- Encloses the oil supply round the cylinder of a foot-pumped ram, on a welding table.
- The lower and upper fittings each have a 55.7 mm spigot, 20 mm long at the bottom and 43 mm at the top. Their shoulders, 60 mm in outside diameter, face each other 256 mm apart.
- Each spigot carries an O-ring 6 mm from its shoulder, 57 mm across when fitted in its groove.
- Tightening the upper fitting clamps this part between the shoulders.
- The cylinder inside is 38 mm in diameter. The oil fill is 0.22 litre, of which a full lift draws 0.15.
- The supply breathes to the air, so there is no pressure.
- It stands in the open under the table, among weld spatter, grinding dust and knocks.
- 1,000 pieces a year.

With no pressure inside, knocks, sparks and the clamping force decide the wall. Steel 2 mm thick withstands all three, where a plastic tube could melt under spatter.

The bore is 56 mm, which leaves 0.15 mm round the spigots for the O-rings to bridge. Between the spigots, 193 mm of length remains: π/4 × (56² - 38²) × 193 = 0.26 litre. That holds the fill with some air above it.

Both ends have a 0.8 mm chamfer inside. It opens the mouth to 57.6 mm, so the 57 mm rings are squeezed in gradually and not sheared by an edge. Outside, 0.4 mm is enough to break the corner. A flat ring 0.8 mm wide is left on each end face to meet the shoulders.

The outside is 60 mm, flush with both fittings, so there is no ledge for dust. The part is turned from S355, which gives smooth seats for the seals and square ends, and then powder coated on the outside only. The bore and both end faces are masked, as powder would roughen the seats, shed flakes into the oil and creep under the clamping force.

The part in OpenSCAD (millimetres):

```openscad
// Reservoir.

$fn = 96;

BODY_D = 60;
TANK_D = 56;
NECK_Z = 58;
HEAD_Z = 323;
HEAD_RIM = 9;
TANK_L = HEAD_Z - HEAD_RIM - NECK_Z;

INNER_CHAMFER = 0.8;
OUTER_CHAMFER = 0.4;

// A tube from z = 0 to length, with chamfered rims.
module make_ring(inner, outer, length, inner_chamfer, outer_chamfer) {
    ri = inner / 2;
    ro = outer / 2;
    rotate_extrude()
        polygon([
            [ri + inner_chamfer, 0],
            [ro - outer_chamfer, 0],
            [ro, outer_chamfer],
            [ro, length - outer_chamfer],
            [ro - outer_chamfer, length],
            [ri + inner_chamfer, length],
            [ri, length - inner_chamfer],
            [ri, inner_chamfer]
        ]);
}

make_ring(TANK_D, BODY_D, TANK_L, INNER_CHAMFER, OUTER_CHAMFER);
```
